The drone's rear arm doesn't fold, but must be replaceable. Two identical side members, 28 mm apart, join its tube to the hull. Datum: x aft along the arm, z up from where the tube's axis starts, in mm.

They stand between two hull decks, at z = -16.5 and 23.5, each 1.5 thick. The decks have slots 10.1 long and 2.1 wide, centred at x = 50 and 84. A metal block between the members, from x = 40 to 52, has M3 threads at (48.5, 18.5) and (48.5, -11.5).

The tube rises at 4° and is gripped by clamps 61 and 88 along its axis. Their ears, 8 long, 10 high and 1.9 proud, stand on the axis, and an M4 bolt crosses 15.2 below it. The worst load is 40 N upward at x = 400, on both members together. They are out in dry weather.

Lifting the tip tries to pull one deck aft and push the other forward. The moment at the block is about 14 N m, and over the 41.5 mm between the decks' mid-planes that makes 340 N on each deck. If only one tab on each member took it, the tab's 2 x 1.5 mm end would see 57 MPa. A 2 mm sheet of 7075-T6 holds that easily, and routing makes the whole outline with its tabs.

The plate fills the full 40 mm between the decks, so its edges bear on them directly. Four tabs enter the slots and end flush with the decks' outer faces. Their roots are relieved so that the edges seat. Two M3 screws hold the plate to the block.

The slots for the clamps' ears are turned by 4° with the tube. They have flat ends and relieved corners, because they carry the arm's load.

The model, in FreeCAD:

```python
"""Rear cheek, drawn flat: x aft along the arm, y up (the brief's z), and the thickness along z."""

import math
import FreeCAD as App
import Part
from FreeCAD import Vector

PLATE, HULL_PLATE = 2, 1.5
TAB = 10
SLOT_PLAY = 0.1
RELIEF = 1.8  # cutter relief at the roots of tabs and in the corners of square slots
M3_CLEAR = 3.3
M4_CLEAR = 4.4
SIDES = (-1, 1)
DECK_Z = 120
POST_L = 40
TOP_Z = DECK_Z + POST_L
DIHEDRAL = 4
AXIS_Z = 136.5
ROOT_MID = DECK_Z + POST_L / 2 - AXIS_Z
CLAMP_T = 8
CLAMP_EAR = 10
ROOT_CLAMPS = (61, 88)
PINCH_Z = -15.2
REAR_TABS = (50, 84)
BLOCK_FROM = 40
BLOCK_CHEEK_SCREWS = [(8.5, s * 15) for s in SIDES]


def line(x1, y1, x2, y2):
    return Part.LineSegment(Vector(x1, y1, 0), Vector(x2, y2, 0)).toShape()


def relief(x, y, side):
    """A half circle centred on an edge that runs along x, bulging to the given side in y."""
    r = RELIEF / 2
    return Part.Arc(Vector(x - r, y, 0), Vector(x, y + side * r, 0), Vector(x + r, y, 0)).toShape()


def plate(edges):
    wire = Part.Wire(Part.sortEdges(edges)[0])
    return Part.Face(wire).extrude(Vector(0, 0, PLATE))


def outline(x1, y1, x2, y2, radius):
    """A rectangle with rounded corners, and tabs with a relief at each root."""
    edges = [line(x, y1 + radius, x, y2 - radius) for x in (x1, x2)]
    for y, side in ((y1, -1), (y2, 1)):
        start = x1 + radius
        tip = y + side * HULL_PLATE
        for x in REAR_TABS:
            a, b = x - TAB / 2, x + TAB / 2
            edges += [
                line(start, y, a - RELIEF, y),
                relief(a - RELIEF / 2, y, -side),
                line(a, y, a, tip),
                line(a, tip, b, tip),
                line(b, tip, b, y),
                relief(b + RELIEF / 2, y, -side),
            ]
            start = b + RELIEF
        edges.append(line(start, y, x2 - radius, y))
        for x, s in ((x1, -1), (x2, 1)):
            cx, cy = x - s * radius, y - side * radius
            d = radius * math.sqrt(0.5)
            edges.append(Part.Arc(Vector(cx, y, 0), Vector(cx + s * d, cy + side * d, 0), Vector(x, cy, 0)).toShape())
    return plate(edges)


def hole(x, y, d):
    return Part.makeCylinder(d / 2, PLATE, Vector(x, y, 0))


def square_slot(x, w, h):
    """A slot with flat ends, for a tab of w by h that carries load."""
    w, h = w + SLOT_PLAY, h + SLOT_PLAY
    edges = [line(x + i * w / 2, -h / 2, x + i * w / 2, h / 2) for i in SIDES]
    for j in SIDES:
        edges.append(line(x - w / 2 + RELIEF, j * h / 2, x + w / 2 - RELIEF, j * h / 2))
        edges += [relief(x + i * (w - RELIEF) / 2, j * h / 2, j) for i in SIDES]
    return plate(edges)


def clamp_seats(stations, angle=0):
    """For each tube clamp, the slot for its ear and the hole for its pinch bolt."""
    seats = [square_slot(x, CLAMP_T, CLAMP_EAR) for x in stations]
    seats += [hole(x, PINCH_Z, M4_CLEAR) for x in stations]
    return [seat.rotated(Vector(0, 0, 0), Vector(0, 0, 1), angle) for seat in seats]


low, high = DECK_Z - AXIS_Z, TOP_Z - AXIS_Z
cheek = outline(BLOCK_FROM, low, 98, high, 1.5)
cuts = [hole(BLOCK_FROM + x, ROOT_MID + z, M3_CLEAR) for x, z in BLOCK_CHEEK_SCREWS]
cuts += clamp_seats(ROOT_CLAMPS, DIHEDRAL)

result = cheek.cut(cuts)
Part.show(result)
```
